Ground crew make a drone safe from outside, using a plug that breaks the motor circuit and a push button. Both sit under the body's right shoulder. This part mounts them in the skin. Datum: centre of the skin's opening; y runs forward.

- Opening: 30 mm across, 66 mm along, corner radii 8 mm, in a skin 1.1 mm thick that rises about 4.5 mm from rear to front and about 4 mm from inboard to outboard.
- Plug socket: body 15.8 x 8.3 mm; flange 34 x 16 x 3 mm, fitted from outside with two M3 screws 25 mm apart.
- Button: M12 thread, 14 mm head 1.5 mm high, 14 mm nut inside.
- Both must face straight down, and the button's head must not stand proud of the skin.
- Pull on the plug: 50 N.
- Drizzle, sun, gloved hands.
- Quantity: 150 a year.

Both fittings need a level seat, but the skin slopes in two directions. The panel is therefore a shallow well with a level floor, set about 6 mm above the skin's inner face at the middle. The button's head then lies inside the outline of the body.

Round the well runs a rim that follows the skin's inner face and laps it by 6 mm. Its bonded area is about 1,180 mm², so a 50 N pull on the plug gives only 0.04 MPa. Printing in PA12 makes this curved rim and the level floor in one piece. Walls, floor and rim are 2 mm thick.

The socket's cut-out, 16.3 x 8.8 mm, lies 12 mm ahead of the centre, with a 3.4 mm screw hole at each end. The button's 12.3 mm hole lies 19 mm behind the centre. That leaves 7 mm between flange and button, so a gloved finger pressing the button finds it apart from the plug.

The part in CadQuery (millimetres):

```python
"""Switch panel, in the drone's frame: x to the right, y forward, z up. The centre of the skin's opening lies at x 185, y -36, and the floor's lower face at z -21."""

import math
import cadquery as cq

BOND = 0.15  # glue line
M3_CLEAR = 3.4
ROOT_X, TIP_X = 227, 1218
LEAD_Y, LEAD_Z = (49, -440), (2, -8)
TRAIL_Y = (-700, -787)
HINGE_Y = (-583, -692)
REFLEX = {1: 2.5, -1: 4.5}  # slope of the flat upper and lower faces ahead of the trailing edge
FOIL_AT = (0, 0.002, 0.035, 0.11, 0.22, 0.36, 0.54, 0.72, 0.88, 1, 1.1)  # control stations, from the leading edge (0) to the hinge (1)
FOIL_Z = {1: ((2, 10, 25, 39, 47, 48, 40, 24), (-8, -4, 3, 10, 14, 15, 13, 9)),
          -1: ((2, -5, -14, -22, -28, -32), (-8, -11, -14, -16, -17, -18))}  # control heights; those further aft lie on the flat faces
BODY_ROWS = ((402, -58, -58, -58, 0), (400, -48, -70, -58, 0), (362, -28, -90, -52, 0), (270, 15, -102, -37, 0), (150, 53, -102, -19, 0), (10, 73, -102, -6, 0),
             (-150, 81, -102, 0, 0), (-310, 78, -102, 0, 0), (-450, 72, -102, 0, 0.03), (-555, 68, -78, 0, 0.12), (-630, 65, -57, 0, 0.26), (-676, 64, -43, 0, 0.38),
             (-700, 64, -36, 0, 0.46), (-722, 65, -29, 0, 0.54), (-762, 68, -17, 0, 0.71), (-810, 74, -4, 0, 0.93), (-850, 77, 3, 0, 1), (-880, 77, 3, 0, 1))
CHINE = ((-682, 0), (-700, 0), (-718, 1), (-760, 11), (-810, 30), (-850, 40), (-880, 40))  # y and z of the seam of the shells along the tail
NOSE_PLAN = (1, 1, 0.92, 0.67, 0.36, 0.13, 0.045, 0)  # how far each control column reaches toward the nose
WIDE_X, ROUND_X = (0, 50, 94, 122, 138, 160, 195, ROOT_X), (0, 19, 34, 38, 43, 50, 110, ROOT_X)
WIDE_RISE = {1: (1, 0.95, 0.7, 0.34, 0.1, 0, 0, 0), -1: (1, 1, 1, 0.58, 0.14, 0, 0, 0)}
ROUND_RISE = (1.04, 0.91, 0.46, 0, 0, 0, 0, 0)
NOSE_DRAFT = 0.99
PANEL_AT, PANEL_SIZE, PANEL_RIM, PANEL_T = (185, -36, -21), (30, 66), 6, 2  # arming plug and safety button, in a recess under the right shoulder
ARMING_Y = 12
ARMING_PITCH = 25
XT60 = (15.8, 8.3, 16)
BUTTON_Y = -19
BUTTON_D = 12


def mix(a, b, share):
    return a + (b - a) * share


def tan(degrees):
    return math.tan(math.radians(degrees))


def faired(cage):
    """Points on the smooth curve (a cubic B-spline) that a row of control points spans."""
    p = [cage[0] * 2 - cage[1], *cage, cage[-1] * 2 - cage[-2]]
    return [(a * (1 - t) ** 3 + b * (3 * t**3 - 6 * t * t + 4) + c * (3 * t + 3 * t * t - 3 * t**3 + 1) + d * t**3) * (1 / 6)
            for a, b, c, d in zip(p, p[1:], p[2:], p[3:]) for t in (0, 1 / 3, 2 / 3)] + [cage[-1]]


def curve(points):
    return cq.Edge.makeSpline(points, parameters=list(range(len(points))))


def closed(a, b):
    """A closed wire: a curve through each run of points, and straight lines from run to run."""
    return cq.Wire.assembleEdges([curve(a), cq.Edge.makeLine(a[-1], b[0]), curve(b), cq.Edge.makeLine(b[-1], a[0])])


def foil_cage(end, side):
    """Control points of the inner face of the upper (1) or lower (-1) skin, at the root (0) or tip (1)."""
    ys = [mix(LEAD_Y[end], HINGE_Y[end], share) for share in FOIL_AT]
    zs = FOIL_Z[side][end]
    zs += tuple(side * (y - TRAIL_Y[end]) * tan(REFLEX[side]) for y in ys[len(zs):])
    return [cq.Vector((ROOT_X, TIP_X)[end], y, z) for y, z in zip(ys, zs)]


def hull_net(side):
    """Lines from nose to tail on the inner face of the upper or lower shell, from the left seam to the right."""
    edge = [(p.y, p.z) for p in foil_cage(0, side)] + [(y, z + side * max(y - TRAIL_Y[0], 0) * tan(REFLEX[side])) for y, z in CHINE]
    rows = []
    for k, ((y, top, belly, middle, share), (edge_y, edge_z)) in enumerate(zip(BODY_ROWS, edge)):
        droop = middle - LEAD_Z[0] if middle else 0
        hump = (top if side > 0 else belly) - edge_z
        half = []
        for wide, narrow, reach, rise, round_rise in zip(WIDE_X, ROUND_X, NOSE_PLAN, WIDE_RISE[side], ROUND_RISE):
            x, rise = mix(wide, narrow, share) * (NOSE_DRAFT if k == 1 and reach else 1), mix(rise, round_rise, share)
            z = droop * reach + (hump - droop) * rise if k < 3 else mix(droop * reach, hump, rise)
            half.append(cq.Vector(x, mix(edge_y, y, reach), edge_z + z))
        rows.append(faired([cq.Vector(-p.x, p.y, p.z) for p in half[:0:-1]] + half))
    return [faired(column) for column in zip(*rows)]


NOSE_SLOPE = (BODY_ROWS[0][1] - LEAD_Z[0]) / (BODY_ROWS[0][0] - LEAD_Y[0])  # of the plane in which the shells meet round the nose


def hull_lines(side, out=0):
    """The same lines, `out` outside that face."""
    net, lines = hull_net(side), []
    for j, line in enumerate(net):
        left, right, moved = net[max(j - 1, 0)], net[min(j + 1, len(net) - 1)], []
        for k, p in enumerate(line):
            along = line[min(k + 1, len(line) - 1)] - line[k - 1] if k else cq.Vector(0, 0, side)
            n = along.cross(right[k] - left[k]).normalized() * side
            if j in (0, len(net) - 1):
                n = cq.Vector(0, n.y, n.z) * (1 / (1 - n.x**2))
            moved.append(p + (n if k else cq.Vector(n.x, n.y, n.y * NOSE_SLOPE)) * out)
        lines.append(moved)
    return lines


def hull_layer(side, inner, outer):
    """The layer between two offsets of a shell's inner face."""
    wires = [closed(a, b[::-1]) for a, b in zip(hull_lines(side, inner), hull_lines(side, outer))]
    return cq.Workplane(obj=cq.Solid.makeLoft(wires))


x, y, z = PANEL_AT


def prism(grow, z0=-150, z1=150):
    return (
        cq.Workplane("XY", origin=(x, y, z0))
        .rect(PANEL_SIZE[0] + 2 * grow, PANEL_SIZE[1] + 2 * grow)
        .extrude(z1 - z0)
        .edges("|Z")
        .fillet(8 + grow)
    )


rim = hull_layer(-1, -BOND - PANEL_T, -BOND).intersect(prism(PANEL_RIM))
well = prism(PANEL_T, z1=z + PANEL_T).cut(hull_layer(-1, -PANEL_T / 2, -PANEL_T / 2 + 1)).solids(">Z")
recess = prism(0, z1=z)
openings = (
    cq.Workplane("XY", origin=PANEL_AT)
    .moveTo(0, ARMING_Y)
    .rect(XT60[1] + 0.5, XT60[0] + 0.5)
    .pushPoints([(0, ARMING_Y - ARMING_PITCH / 2), (0, ARMING_Y + ARMING_PITCH / 2)])
    .circle(M3_CLEAR / 2)
    .moveTo(0, BUTTON_Y)
    .circle(BUTTON_D / 2 + 0.15)
    .extrude(PANEL_T)
)

result = rim.union(well).cut(recess).cut(openings)
```
